By this lid a person opens a three-pole fuse switch: it carries three fuse links, 57 mm apart, and draws their blades from live contacts as it turns 72 degrees; 30,000 a year. From the links' middle and the mounting plate, it turns on 7 mm pegs 103 mm below and 52 mm up, 164.4 mm apart, with curved guides at 33.2 mm radius, and closes on a base with its rim 72 mm up and 6 mm side holes 58 mm above the middle, 61 mm up. The links hang by lugs 31 to 34 mm above and below the middle, with heads 20 mm wide, 80 to 90 mm up, on 6 mm necks, each pushed with up to 200 N; the hand pulls with up to 343 N, while a clear window 128 mm long slides 8 mm over the front and a release bar, 42.5 to 70.7 mm above the middle, moves 3.5 mm sideways. Between the poles the base has partitions, notched down to 52 mm up at the middle, with ears 24 to 40.3 mm above and below it that reach 84 mm up. The lid also closes over two contact shrouds, 163.4 mm wide and 74.3 mm up; the upper one has 14 mm wide collars up to 82 mm, a visor that ends 93 mm above the middle, and two seal eyes that pass through the lid, 68.5 mm to each side, 77.5 mm above the middle and 100.5 mm up. Fully open, the lid rests on the lower terminal cover, whose top is 71.5 mm up.

The hand force sets the layout: the handle bar sits 143 mm above the middle, 246 mm from the pegs. The opening below it narrows to about 105 x 35 mm, enough for a gloved hand. I mould the lid in PA6-GF30 V0, which is stiff enough for the bar and still springs at the hinge.

The links' necks slide into slots in decks 1.8 mm thick, which pull on the heads when the lid opens. On closing, 3 mm ribs push on the 3 mm lugs: 200 / (3 x 3) = 22 MPa.

Each hinge arm is 4 mm thick and ends in a fork with one sprung prong that clicks onto its peg; pins on the arm run in the curved guides. Sprung tongues with 6 mm pips hold the lid shut when no links are in it. Barbed rails at the sides carry the window, and a tray behind it holds the release bar.

CAD program (build123d, mm):

```python
"""Lid, drawn lying on the mounting plate: X across, Y above the links' middle, Z up from the plate."""

from functools import cache
from math import copysign, cos, radians, sin, tan
from build123d import *

HALF, FRONT, FACET_X, FACET_DROP = 91, 110.5, 63, 8
WALL, THIN, ROUND, DRAFT, SHUT_OFF = 2.5, 2, 1, 0.5, 3
PLAY, SEAM, SNUG, BARB, LEAD_IN = 0.3, 0.2, 0.1, 0.6, (1, 3)
LEAN = tan(radians(DRAFT))
PITCH = 57
POLES, BETWEEN = (-PITCH, 0, PITCH), (-PITCH / 2, PITCH / 2)
LUG_Z = (80, 90)
LUG_W = 20
NECK_W = 6
BASE_END = 117
RIM = 72
SHELF_Y = 91
SIDE_T = 3.5
PIVOT_Y, PIVOT_Z, GUIDE_R, GUIDE_W, GUIDE_ARC = -103, 52, 33.2, 7.5, (-51, -4)
SIGHT_ANGLE = 15
DETENT_Y = 58
DETENT_Z = 61
DETENT_D = 6
VEE_Y, VEE_Z = 23, 52
EAR_Y = 24
EAR_TOP = 84
EAR_SLANT = 5
FLOOR = (6.5, 9)
PEG_D = 7
OPEN = 72
SHROUD_X = 81.7
SHROUD_TOP = 74.3
EYE_X = 68.5
EYE_D = 7.5
LID_Y, BAND_Y, BROW_Y, BULKHEAD_Y = (-90, 150), -65, 71, 87
CHEEK = ((SHELF_Y, RIM), (124, 94), (LID_Y[1], 97))
GRIP_W, GRIP_Y, GRIP_R = 117, (90, 136), 10
THROAT_W, THROAT_Y, THROAT_R, THROAT_Z = 105, (100, 135.5), 7, (104, 93)
POCKET_Y, TRAY_Y, TRAY_Z = (73.3, 86), 42, 97
BAY_X, BAY_Y, WELL_Y, RIB_END, SPRING_RIB_Y = 84.7, (-38, 28), (30.8, 45), 49.7, (44, 46)
LEDGE_X, LEDGE_Y, NAIL_W, NAIL_L = 78, -17, 38, 3
SIDE_POCKET_YS, SIDE_POCKET_Z = ((-88, -67), (-63, -54.5)), (75, 99)  # the narrow one cores out the hinge arm's root
FLANGE_W, FLANGE_Y, FLANGE_Z = 8.5, (-9, 28.5), (103, 105)
RIB_BLOCKS = ((3, (-27, -20), 78), (5.5, (45.5, 49.5), TRAY_Z))  # reach from the rib's middle, Y, foot
FLUTE, FLUTE_Y, FLUTE_PITCH, FLUTES, FLUTE_DEPTH = (1.5, 14), -47, 3, 41, 0.3
DECK_Z, KEYHOLE_Y, SEAT_Y, SEAT_WALL, NECK_FLARE = (78, 79.8), (37.5, 44.5), (-36.5, -28), 3.5, (2, 3)
PUSH_T, PUSH_END, EAR_GROOVE, EAR_GROOVE_Y, HEEL = 3, -19, 4.5, (25, 43), 0.8
ARM_X, ARM_T, HORN_R, SPOKE_W, SPOKE_ANGLE, PRONG, PIN_X = 82, 4, (29, 51), 13, -60, 3, 89
MOUTH_W, MOUTH_ANGLE, FORK_SLIT, LATCH_T, LATCH_W, PIP_ANGLE = 8.5, 70, (13, 1.2), 1.8, 14, 50
SLIDE = 8
PROBE_YS = (64, -41.5)
PROBE_D = 6.5
SKIRT_Z = 73.6
SLOT_Z = (76.6, 79.4)
RAIL_SLOT = (0, 25)
RAIL_BARB, CLICK_Y, CLICK = 0.8, -10, (3, 1)
LEAF = ((-67, 43.5), (-70.5, 43.5), (-73.5, 66), (-78, 66), (-79, 43.5))
LEAF_T = 1.9
LEAF_TOP = 102.5
LEAF_PRELOAD = 1.2
LEAF_WELL = ((-84.5, -68), (42, 69))
CUT = Mode.SUBTRACT
INSIDE = HALF - SIDE_T
SUNK = THIN + PLAY


def about(width, middle=0):
    return middle - width / 2, middle + width / 2


def wider(span, by):
    return span[0] - by, span[1] + by


def both_sides(half):
    return [(-x, z) for x, z in reversed(half)] + half


def swung(radius, angle):
    """Y and Z of a point on a circle round the lid's pivot."""
    return PIVOT_Y + radius * cos(radians(angle)), PIVOT_Z + radius * sin(radians(angle))


ARM_PLANE = Plane((ARM_X + RIM * LEAN, 0, 0), x_dir=(0, 1, 0), z_dir=(1, 0, LEAN))


def patch(us, vs, at=(0,), mode=Mode.ADD):
    """A rectangle over two spans, repeated at each offset."""
    with Locations([(u + sum(us) / 2, sum(vs) / 2) for u in at]):
        Rectangle(abs(us[1] - us[0]), abs(vs[1] - vs[0]), mode=mode)


def drafted(outline, depth, mode=Mode.ADD, angle=DRAFT, radius=0):
    """Extrudes a sketch with sides that lean in; a radius rounds all edges but the sketch's own."""
    plane, solids = outline.workplanes[0], []
    for face in outline.sketch.faces():
        solid = Solid.extrude(face, plane.z_dir * depth)
        solid = solid.draft([f for f in solid.faces() if abs(f.normal_at().dot(plane.z_dir)) < 0.5], plane, copysign(angle, depth))
        edges = [e for e in solid.edges() if abs(plane.to_local_coords(e.center()).Z) > 0.1]
        solids.append(solid.fillet(radius, edges) if radius else solid)
    add(solids, mode=mode)


def pad(xs, ys, zs, at=(0,), mode=Mode.ADD, **form):
    """A rectangle at the first Z, extruded with draft to the second."""
    with BuildSketch(Plane.XY.offset(zs[0])) as plan:
        patch(xs, ys, at)
    drafted(plan, zs[1] - zs[0], mode, **form)


def across(corners, xs, mode=Mode.ADD):
    """A polygon in Y and Z, extruded over a span of X."""
    with BuildSketch(Plane.YZ.offset(xs[0])) as side:
        Polygon(*corners, align=None)
    return extrude(side.sketch, xs[1] - xs[0], dir=(1, 0, 0), mode=mode)


def along(corners, ys, mode=Mode.ADD):
    """A polygon in X and Z, extruded over a span of Y."""
    with BuildSketch(Plane.XZ.offset(-ys[0])) as section:
        Polygon(*corners, align=None)
    return extrude(section.sketch, ys[1] - ys[0], dir=(0, 1, 0), mode=mode)


def faceted(depth, xs, ys, foot=RIM, radius=0):
    """A drafted block whose top lies so deep under the lid's three front facets; a radius rounds its eaves."""
    top = FRONT - depth
    with BuildPart() as block:
        pad(xs, ys, (foot, FRONT + 1))
        eave = 2 * HALF - FACET_X
        along(both_sides([(FACET_X, top), (eave, top - 2 * FACET_DROP), (eave, 0)]), wider(ys, 1), Mode.INTERSECT)
        if radius:
            tops = block.edges().filter_by(Axis.Y).filter_by_position(Axis.Z, foot + 1, FRONT).sort_by(Axis.X)
            fillet([tops[0], tops[-1]], radius)
    return block.part


def sharp_edges(piece, zs=(0, FRONT), inside=True):
    """The sharp inside or outside edges that a piece has so far, within a span of Z."""
    sides = {}
    for face in piece.faces():
        for edge in face.edges().filter_by_position(Axis.Z, *zs):
            sides.setdefault(edge, []).append(face.normal_at(edge @ 0.5))
    way = -1 if inside else 1
    return [edge for edge, normals in sides.items() if way * normals[0].cross(normals[-1]).dot(edge % 0.5) > 0.5]


def round_room(room, zs):
    """Rounds the edges of a hollow, which are the inside corners of its moulding."""
    fillet(sharp_edges(room, zs, inside=False), ROUND)


def symmetric(*planes):
    """Keeps what lies on the positive side of each plane, and mirrors it."""
    for plane in planes:
        split(bisect_by=plane)
        mirror(about=plane)


def grip(wall=0):
    """The handle's bevelled opening or, with a wall, the collar round it."""
    with BuildPart() as funnel:
        for width, ys, radius, z in ((GRIP_W, GRIP_Y, GRIP_R, FRONT - wall / 2), (THROAT_W, THROAT_Y, THROAT_R, THROAT_Z[0] - wall / 2),
                                     (THROAT_W - 2 * SEAM, wider(THROAT_Y, -SEAM), THROAT_R, THROAT_Z[1])):
            with BuildSketch(Plane.XY.offset(z)) as outline:
                patch(about(width + 2 * wall), wider(ys, wall))
                fillet(outline.vertices().group_by(Axis.Y)[0], radius + wall)
                fillet(outline.vertices().group_by(Axis.Y)[-1], 1.5 + wall)
        loft(ruled=True)
    return funnel.part


def handle_room():
    """The hollow round the grip's collar, which is rounded at its root and at the knee behind its bevel."""
    xs, ys = about(2 * (HALF - WALL)), (BULKHEAD_Y + WALL, LID_Y[1] - WALL)
    with BuildPart() as knee:
        add(grip(WALL))
        split(bisect_by=Plane.XZ.offset(WALL - THROAT_Y[1]))
        fillet(sharp_edges(knee), WALL)
    with BuildPart() as around:
        pad(wider(xs, WALL), wider(ys, 2 * WALL), (RIM, FRONT - WALL))
        add([grip(WALL), knee.part], mode=CUT)
        round_room(around, (THROAT_Z[0], FRONT))
    with BuildPart() as room:
        add(faceted(WALL, xs, ys))
        round_room(room, (RIM + 1, FRONT))
        add(around.part, mode=Mode.INTERSECT)
    return room.part


def tray(xs, start):
    """A part of the slider's tray, rounded where its floor meets the brow."""
    with BuildPart() as room:
        pad(xs, (start, BROW_Y), (FRONT - SUNK, TRAY_Z))
        fillet(room.edges().group_by(Axis.Z)[0].sort_by(Axis.Y)[-1], ROUND)
    return room.part


def spring_well():
    """The outside of the well in which the slider's spring stands."""
    with BuildPart() as well:
        pad(wider(LEAF_WELL[0], WALL), wider(LEAF_WELL[1], THIN), (TRAY_Z, DECK_Z[0]))
        pad((-LEDGE_X - 1, 0), wider(WELL_Y, 1), (TRAY_Z, DECK_Z[0]), mode=CUT)
    return well.part


@cache
def lid_room(rounded=True):
    """What is hollow behind the lid's skin, apart from the handle."""
    inner, horn = about(2 * (HALF - 2 * SUNK)), PIVOT_Y + HORN_R[1] + SEAM
    with BuildPart() as room:
        pad(inner, (WELL_Y[1] + THIN, BULKHEAD_Y), (RIM, TRAY_Z - WALL))
        pad(about(2 * (HALF - WALL)), (BROW_Y + WALL, BULKHEAD_Y), (RIM, TRAY_Z - WALL))
        pad(about(2 * (FACET_X - WALL)), (BROW_Y + WALL, BULKHEAD_Y), (RIM, FRONT - WALL))
        pad(inner, (horn, BROW_Y), (RIM, DECK_Z[0]))
        add(faceted(2 * SUNK, inner, (horn, BAY_Y[0] - THIN)))
        add(faceted(2 * SUNK, about(2 * ARM_X), (LID_Y[0] + WALL, BAY_Y[0] - THIN)))
        add(faceted(WALL, about(2 * ARM_X), (LID_Y[0] + WALL, BAND_Y - NAIL_L - THIN)))
        for xs in ((inner[0], -LEDGE_X - THIN), (LEDGE_X + THIN, inner[1])):
            pad(xs, (BAY_Y[1] + THIN, BROW_Y), (RIM, TRAY_Z - WALL))
            for ys in ((horn, LEDGE_Y - THIN), (BAY_Y[1] + THIN, TRAY_Y - THIN)):
                add(faceted(2 * SUNK, xs, ys))
        # Phase barriers over both shrouds
        for end, reach in ((1, BULKHEAD_Y + 1), (-1, LID_Y[0] + 1.5)):
            pad(about(THIN), (end * (EAR_GROOVE_Y[1] - 4), reach), (FRONT, SHROUD_TOP + 0.5), BETWEEN, CUT)
        if rounded:
            round_room(room, (RIM + 1, FRONT))
        across([*CHEEK, (2 * LID_Y[1], CHEEK[-1][1]), (2 * LID_Y[1], RIM)], about(4 * HALF))
        # The heel's land lies flat on the lower cover when the lid is open
        across([(LID_Y[0] + HEEL, RIM), (LID_Y[0], RIM + HEEL * tan(radians(OPEN))), (-BASE_END, RIM)], about(4 * HALF))
        # Slots for the necks of the fuses' lugs, open up to the ribs that push on their heads
        for ys in (wider(WELL_Y, 0.7), wider(SEAT_Y, 0.7)):
            pad(about(NECK_W + 1), ys, (DECK_Z[0], LUG_Z[1] + SEAM), POLES, angle=SHUT_OFF)
        pad(about(NECK_W + 1), (SEAT_Y[1] - 1, PUSH_END + 1), (DECK_Z[0], LUG_Z[1] + SEAM), POLES, angle=SHUT_OFF)
        # Room under the ribs' flanges, and for the upper shroud's visor
        pad(about(FLANGE_W + 3), (FLANGE_Y[0] - 1.5, FLANGE_Y[1] + 1), (DECK_Z[0], FLANGE_Z[0]), BETWEEN, angle=SHUT_OFF)
        pad(about(2 * SHROUD_X), (BULKHEAD_Y - THIN, SHELF_Y), (RIM, SHROUD_TOP + 0.5))
        # Grooves that lap the ears of the base's partitions
        for end in (1, -1):
            pad(about(EAR_GROOVE), [end * y for y in EAR_GROOVE_Y], (RIM, EAR_TOP + 1), BETWEEN)
        add(spring_well(), mode=CUT)
    return room.part


def hinge_arm():
    """A curved horn with two guide pins, and a spoke whose fork has one sprung prong and clicks onto the pivot."""
    with BuildPart() as arm:
        with BuildSketch(ARM_PLANE) as outline:
            with Locations((PIVOT_Y, PIVOT_Z)):
                Circle(HORN_R[1])
                Circle(HORN_R[0], mode=CUT)
            with Locations(Location((PIVOT_Y, PIVOT_Z), SPOKE_ANGLE)):
                patch((-HORN_R[1], HORN_R[1] + 1), (-SPOKE_W / 2, HORN_R[1] + 1), mode=Mode.INTERSECT)
                patch((-PRONG, GUIDE_R), about(SPOKE_W))
                Circle((PEG_D + PLAY) / 2, mode=CUT)
                with Locations((FORK_SLIT[0] / 2 + 1, -PEG_D / 2)):
                    SlotCenterToCenter(*FORK_SLIT, mode=CUT)
                with Locations((-PRONG, 0)):
                    Trapezoid(MOUTH_W, PRONG, MOUTH_ANGLE, rotation=-90, mode=CUT)
            patch((-BASE_END, 0), (FLOOR[1] + THIN, RIM + THIN), mode=Mode.INTERSECT)
            fillet(outline.vertices().sort_by_distance(swung(HORN_R[0], SPOKE_ANGLE))[0], PRONG)
        drafted(outline, ARM_T, angle=1.5)
        with BuildSketch(Plane.YZ.offset(ARM_X + ARM_T - 1)) as pins:
            with Locations(swung(GUIDE_R, GUIDE_ARC[0]), swung(GUIDE_R, SIGHT_ANGLE)):
                Circle(GUIDE_W / 2 - SEAM)
        drafted(pins, PIN_X - ARM_X - ARM_T + 1)
    return arm.part


side, face = HALF - SUNK, FRONT - SUNK
bays = (about(PITCH - THIN), ((PITCH + THIN) / 2, LEDGE_X))
with BuildPart() as lid:
    for ys in ((LID_Y[0], BAND_Y), (BROW_Y, LID_Y[1])):
        add(faceted(0, (-HALF, HALF), ys, radius=ROUND))
    add(faceted(SUNK, (-side, side), (BAND_Y - 1, BROW_Y + 1), radius=ROUND))
    add(grip(), mode=CUT)
    pad((FACET_X - 0.5, HALF + THIN), POCKET_Y, (FRONT, TRAY_Z), mode=CUT, radius=ROUND)
    pad(about(EYE_D, EYE_X), wider(POCKET_Y, -SEAM), (TRAY_Z + ROUND, TRAY_Z - WALL), mode=CUT)
    pad(about(NAIL_W), about(2 * NAIL_L, BAND_Y), (FRONT, face), mode=CUT)
    # Three bays to see the fuses by, wells for their upper lugs, and the slider's tray
    for xs in bays:
        pad(xs, BAY_Y, (face, RIM), mode=CUT, radius=ROUND)
        pad(xs, WELL_Y, (face, DECK_Z[1]), mode=CUT, radius=ROUND)
        pad(xs, (TRAY_Y, RIB_END + 1), (face, TRAY_Z), mode=CUT)
    pad((PITCH, BAY_X), (LEDGE_Y, BAY_Y[1]), (face, RIM), mode=CUT, radius=ROUND)
    add([tray((PITCH, BAY_X), TRAY_Y), tray((-BAY_X, BAY_X), RIB_END)], mode=CUT)
    # Lug seats for NH1 fuse links, IEC 60269-2, flat up to the wall under the heads
    pad(about(LUG_W + THIN), WELL_Y, (face, DECK_Z[1]), POLES, CUT)
    pad(about(LUG_W + 1), KEYHOLE_Y, DECK_Z[::-1], POLES, CUT)
    pad(about(2 * LEDGE_X + THIN), (BAY_Y[0] - 1, SEAT_Y[1]), DECK_Z)
    pad(about(LUG_W + 1 + 2 * SEAT_WALL), (BAY_Y[0] - 1, SEAT_Y[1]), (DECK_Z[0], LUG_Z[1]), POLES)
    pad(about(LUG_W + 1), (SEAT_Y[0], 0), (LUG_Z[1], DECK_Z[1]), POLES, CUT)
    with BuildSketch(Plane.XY.offset(DECK_Z[0])):
        with Locations([(x, y) for x in POLES for y in (KEYHOLE_Y[0], SEAT_Y[1])]):
            Polygon(*both_sides([(NECK_W / 2, -NECK_FLARE[1]), (NECK_W / 2 + NECK_FLARE[0] + 1, 1)]), align=None)
    extrude(amount=DECK_Z[1] - DECK_Z[0], mode=CUT)
    # Ribs that stop the lugs' heads where they enter, guide them home, and push on them in closing
    for ys, top in ((wider(WELL_Y, 1), TRAY_Z - 0.5), ((BAY_Y[0] - 1, PUSH_END), LEAF_TOP)):
        pad(about(PUSH_T), ys, (LUG_Z[1], top), POLES)
    # Channels over the base's ears; flanges and blocks on the ribs between the bays; fluted band under the window
    for ys in ((BAY_Y[1] + 1, WELL_Y[1] + 1), (BAY_Y[0] - 1, THIN - EAR_GROOVE_Y[0])):
        pad(about(EAR_GROOVE + 2 * THIN), ys, (DECK_Z[0], EAR_TOP + 1 + THIN), BETWEEN)
    pad(about(FLANGE_W), FLANGE_Y, FLANGE_Z, BETWEEN)
    for reach, ys, foot in RIB_BLOCKS:
        pad((BETWEEN[1], BETWEEN[1] + reach), ys, (foot, FLANGE_Z[1]))
    with BuildSketch(Plane.XY.offset(face)):
        with Locations((0, FLUTE_Y)), GridLocations(FLUTE_PITCH, 0, FLUTES, 1):
            Rectangle(*FLUTE)
    extrude(amount=-FLUTE_DEPTH, mode=CUT)
    add([lid_room(), handle_room()], mode=CUT)
    with Locations([(x, y - SLIDE, FRONT) for x in POLES for y in PROBE_YS]):
        Hole(PROBE_D / 2, FRONT - LUG_Z[1])
    # Hinge arm, and the pockets in the side over its root
    add(hinge_arm())
    with BuildSketch(Plane.YZ.offset(HALF)) as pocket:
        for ys in SIDE_POCKET_YS:
            patch(ys, SIDE_POCKET_Z)
    drafted(pocket, ARM_X + ARM_T - HALF, CUT, 1, ROUND)
    # Barbed rail for the window, and a stud for its detent
    low, crest = SLOT_Z[0] + SEAM, HALF - THIN + RAIL_BARB
    along([(side - 1, low), (crest, low), (crest, low + RAIL_BARB), (side - 1, SLOT_Z[1] + 1)],
          wider((RAIL_SLOT[0], RAIL_SLOT[1] - SLIDE), -SNUG))
    pad((side - 1, HALF), about(SLIDE - CLICK[0] + PLAY, CLICK_Y - SLIDE / 2), (RIM, SKIRT_Z - SEAM))
    # Tongue that closes the notch in the base's partition
    with BuildPart():
        lap = EAR_Y + EAR_SLANT - 1
        across(both_sides([(1, VEE_Z + 1), (VEE_Y, RIM + 1), (lap, EAR_TOP + 1), (lap + THIN, EAR_TOP + 1), (lap + THIN, FLANGE_Z[0])]),
               (0, PITCH))
        pad(about(THIN), about(2 * WELL_Y[1]), (FLANGE_Z[0], VEE_Z), BETWEEN, Mode.INTERSECT)
    # Sprung tongue with a lead-in, whose pip holds the empty lid shut
    back, tip = INSIDE - PLAY, DETENT_Z - DETENT_D / 2 - LEAD_IN[1] - 0.5
    pad((back - LATCH_T, back + SNUG), about(LATCH_W, DETENT_Y), (RIM + 3, tip))
    along([(back - LEAD_IN[0], tip), (back + LEAD_IN[0] / 6, tip), (back + LEAD_IN[0] / 6, tip + LEAD_IN[1] + 0.5)],
          about(LATCH_W, DETENT_Y), CUT)
    pad((back - LATCH_T - PLAY, back), about(LATCH_W + 1, DETENT_Y), (TRAY_Z - 1, RIM + 2))
    with BuildSketch(Plane.YZ.offset(back - SNUG)) as pip:
        with Locations((DETENT_Y, DETENT_Z)):
            Circle(DETENT_D / 2)
    drafted(pip, PLAY + BARB, angle=PIP_ANGLE)
    symmetric(Plane.YZ)
    # The release button comes out at the right; its spring is preloaded against a round-nosed rib at the left
    add(tray((FACET_X, HALF + 1), TRAY_Y), mode=CUT)
    add(spring_well())
    pad(*LEAF_WELL, (TRAY_Z, DECK_Z[1]), mode=CUT, radius=ROUND)
    pad((-BAY_X - 1, LEAF[-1][0] - LEAF_T / 2 + LEAF_PRELOAD + SEAM), SPRING_RIB_Y, (DECK_Z[1], LEAF_TOP - THIN), radius=ROUND - PLAY)

result = lid.part
```
